This part holds the load hook of a cargo drone and guides the bolt that keeps the hook shut. It hangs under a flat beam 25 mm wide. Datum: the beam's underside, y along the beam, with the sling's pull at y = 0.

Two M8 screws come down through the beam at y = 20 and y = -74, and reach 11 mm into this part.

The hook is 10 mm thick. It turns on a 12 mm pin, 40 mm long under the head, at y = 20 and 38 mm below the beam. It reaches to y = -54 and swings down 90 degrees. It needs a stop face 24 mm above its pivot, for both ends of the swing.

The 12 mm bolt slides along y, 36 mm below the beam, in two bushes 14 mm outside and 10 mm long. Its tip moves from y = -44 to -74. The actuator's rod comes as near as y = -94.

Load is 1,962 N: with the hook shut, 1,392 N on the pivot and 570 N on the bolt's tip; at release, up to all of it on the pivot. Outdoors; 100 a year.

Pivot and bolt must stay in line under load, so I make both supports in one piece, milled from a 7075 block. A hundred a year doesn't call for a casting tool.

It is a bridge with two feet. The bridge is 14 mm thick, which puts its underside 24 mm above the pivot, where it stops the hook both open and shut. The feet are 67 mm apart and leave the hook's arm free between them.

The fork is 40 mm wide, to suit the pin, with a 10.4 mm slot for the hook. Its 14.8 mm cheeks are lightly loaded: 1,962/(2 × 14.8 × 12) = 5.5 MPa.

The guide runs from y = -58 to -90. It is long enough for a bush at each end, and the load on the bolt's tip hangs only about 9 mm out of it. The inner corners have 7.5 mm radii for the cutter. Both M8 threads are in the top face. The one at y = 20 runs right through the bridge into the hook's stop face; its screw ends 3 mm short of that face, and a longer one must not stand out of it.

The model, in build123d:

```python
"""Cargo clevis."""

from build123d import *

FOLD_PIN_D = 12
BUSH_D = 14
CLEVIS_W, CLEVIS_H, CLEVIS_BRIDGE, CLEVIS_END, CLEVIS_COVE, CLEVIS_BORE_Z, CLEVIS_THREAD = 40, 50, 14, 34, 7.5, -36, (8, 14)
GUIDE_FROM, GUIDE_TO, FORK_FROM, CLEVIS_SLOT = 58, 90, 9, 10.4          # the bolt's guide lies toward -y, the hook's fork toward +y
HOOK_Y = 20
HOOK_Z = -38
ON_BASE = (Align.CENTER, Align.CENTER, Align.MIN)
UNDER_TOP = (Align.CENTER, Align.CENTER, Align.MAX)
ALONG_X, ALONG_Y = (0, 90, 0), (90, 0, 0)


def revolved(profile):
    """A turned piece from its section, as (radius, z)."""
    with BuildPart() as piece:
        with BuildSketch(Plane.XZ):
            Polygon(*profile, align=None)
        revolve(axis=Axis.Z)
    return piece.part


def blind_thread(d, depth):
    """A tapped hole from z = 0 downward."""
    return revolved([(0, 0), (d / 2, 0), (d / 2, -depth), (0, -depth)])


CLEVIS_BOLTS = [(0, -(GUIDE_FROM + GUIDE_TO) / 2), (0, HOOK_Y)]

with BuildPart() as clevis:
    with BuildSketch(Plane.YZ) as side:
        Polygon((-GUIDE_TO, 0), (-GUIDE_TO, -CLEVIS_H), (-GUIDE_FROM, -CLEVIS_H), (-GUIDE_FROM, -CLEVIS_BRIDGE), (FORK_FROM, -CLEVIS_BRIDGE),
                (FORK_FROM, -CLEVIS_H), (CLEVIS_END, -CLEVIS_H), (CLEVIS_END, 0), align=None)
        fillet(side.vertices().filter_by(lambda v: v.Y == -CLEVIS_BRIDGE or (v.Y == -CLEVIS_H and v.X > 0)), CLEVIS_COVE)
    extrude(amount=CLEVIS_W / 2, both=True)
    with Locations((0, HOOK_Y, -CLEVIS_BRIDGE)):
        Box(CLEVIS_SLOT, 2 * CLEVIS_END, CLEVIS_H, align=UNDER_TOP, mode=Mode.SUBTRACT)
    with Locations((0, HOOK_Y, HOOK_Z)):
        Cylinder(FOLD_PIN_D / 2, CLEVIS_W, rotation=ALONG_X, mode=Mode.SUBTRACT)
    with Locations((0, -GUIDE_FROM, CLEVIS_BORE_Z)):
        Cylinder(BUSH_D / 2, GUIDE_TO - GUIDE_FROM, rotation=ALONG_Y, align=ON_BASE, mode=Mode.SUBTRACT)
    with Locations(*CLEVIS_BOLTS):
        add(blind_thread(*CLEVIS_THREAD), mode=Mode.SUBTRACT)

result = clevis.part
```
